- One of five plates that make the floor of a sand bucket on a model excavator. It also helps carry the two ears on which the bucket hangs.
- Datum: the plate's centre, x across the bucket, y along its floor.
- Bucket cheeks: inner faces at x = ±20 mm, 3 mm thick, each with a slot 5.92 × 2.92 mm lying along y at the centre.
- Ears: 3 mm thick, centred at x = ±10 mm. Each sends a tab 6 mm long through this plate, lying along y at the centre.
- Next floor plates: their middle planes meet this one's at y = ±12 mm, turned by 55° at one end and 42° at the other. Dry sand should not run out.
- Load when forced: 35 N from each ear, square to the plate.
- Assembled without glue. 3,000 a year.

This plate joins ears to cheeks and closes the floor. It is laser-cut from 3 mm plywood, with a body 40 × 22.1 mm.

The length comes from the corners. At a 55° turn, two 3 mm plates touch on their inner edges 0.78 mm short of the point where their middle planes meet. Stopping another 0.15 mm short leaves a seam of about 0.3 mm. The other end, at 42°, is cut back by the same amount, so the plate can go in either way round. The seam there is about 0.5 mm, and whether fine sand stays in is to be tested.

A 6 mm tab at each end enters the cheeks and ends flush. Two slots of 5.92 × 2.92 mm at ±10 mm grip the ears' tabs by 0.08 mm along their length.

The weakest section runs through an ear's slot, where 16.2 mm of width is left. With 35 N acting 11.5 mm from the cheek's middle, it sees 403 N mm / 24.3 mm³ = 17 MPa. Along its face grain, birch plywood bears that about three times over. Across it, only the core ply of a three-ply sheet works, 1 mm thick: 403 N mm / 2.7 mm³ = 149 MPa, and the plate breaks. So the plate is cut with its face grain along x, from cheek to cheek. The outline alone doesn't show this, so the cutting drawing carries it as a note: on the sheet the plate may be turned by half, never by a quarter.

CAD program (build123d, mm):

```python
"""Bucket heel."""

from math import radians, tan
from build123d import *

T = 3
TIGHT = 0.08                # a fixed slot is this much smaller than its tab, both ways; along its length it grips whatever the sheet
TAB = 6                     # tabs of the arm and the bucket
TAB_LEAD = 0.4              # lead-in at every tab's corners
SEAM = 0.3                  # between the inner edges of two slats
BOOM_GAP = 17
BUCKET_GAP = 40
FLOOR = ((20, -90), (24, -35), (20, 7), (20, 51), (33, 90))    # length and direction: back, heel, two slats, lip
MITRES = [T / 2 * tan(radians(after[1] - before[1]) / 2) for before, after in zip(FLOOR, FLOOR[1:])]
EAR_SLAT_SHORT = MITRES[0] + SEAM / 2


def slot(length, angle=0):
    """The hole for a fixed tab, lying along X."""
    with BuildSketch() as hole:
        Rectangle(length - TIGHT, T - TIGHT, rotation=angle)
    return hole.sketch


def tabs(span, width, angle=0):
    """A strip along X whose two ends are tabs; laid on a plate's edge, one end stands out."""
    with BuildSketch() as strip:
        Rectangle(span, width, rotation=angle)
        chamfer(strip.vertices(), TAB_LEAD)
    return strip.sketch


def tabbed(gap, height):
    """A plate that stands between two sides, with one tab into each."""
    with BuildSketch() as plate:
        Rectangle(gap, height)
        add(tabs(gap + 2 * T, TAB))
    return plate.sketch


length = FLOOR[1][0]

# Cut with the face grain along X, from cheek to cheek: across the grain it breaks at an ear's slot
with BuildPart() as slat:
    with BuildSketch():
        add(tabbed(BUCKET_GAP, length - 2 * EAR_SLAT_SHORT))
        with GridLocations(BOOM_GAP + T, 0, 2, 1):
            add(slot(TAB, 90), mode=Mode.SUBTRACT)
    extrude(amount=T)

result = slat.part
```
